The finger of a syringe clamp: it reaches from an upright post over the barrel and presses it into a groove. Datum is the post's axis.

The post has an 8 mm shoulder below and an M5 stud, 10 mm long, above. A knob with an 11 mm foot screws on from the top and needs at least 6 mm of thread. The barrel's centreline runs 26 mm in front of the post, square to the plate. Barrels are 6.5 to 38 mm across and are touched along their top line, with up to 16 N. Lifted and turned aside by a quarter turn, the plate must let a 32 mm barrel rise straight up past it. People handle it all day with bare or gloved fingers, and it is wiped with ethanol. Make 1,500 a year.

Everything this piece does can be done by a flat strip, so it is laser cut from 3 mm aluminium 6061, tumbled to take off sharp edges and black anodised.

It is 44.5 mm long and reaches 36 mm forward, 10 mm beyond the barrel's centreline. The width comes from the quarter turn: a 32 mm barrel passes 10 mm from the post's axis, and half of 18 mm leaves 1 mm.

At the post a 5.3 mm hole clears the stud. The net section there sees at most 16 x 26 / 19 = 22 MPa. With 3 mm of plate, 7 mm of stud is left for the knob.

A 12.5 mm hole is centred over the barrel. It leaves a land of 2.75 mm on each side, so even the thinnest barrel is pressed at two places. The outer corners have a 3.5 mm radius for the fingers.

The model, in CadQuery:

```python
"""Clamp plate."""

import cadquery as cq

AXIS_Y = 36.5
POST_Y = 62.5
PLATE_L, PLATE_W, PLATE_T, PLATE_R, PLATE_TAIL, PLATE_HOLE = 44.5, 18, 3, 3.5, 8.5, 12.5
STUD_D = 5

plate = (
    cq.Workplane("XY")
    .center(0, PLATE_TAIL - PLATE_L / 2)
    .rect(PLATE_W, PLATE_L)
    .extrude(PLATE_T)
    .edges("|Z")
    .fillet(PLATE_R)
)
stud_hole = cq.Workplane("XY").circle(STUD_D / 2 + 0.15).extrude(PLATE_T)
post_hole = (
    cq.Workplane("XY")
    .center(0, AXIS_Y - POST_Y)
    .circle(PLATE_HOLE / 2)
    .extrude(PLATE_T)
)

result = plate.cut(stud_hole).cut(post_hole)
```
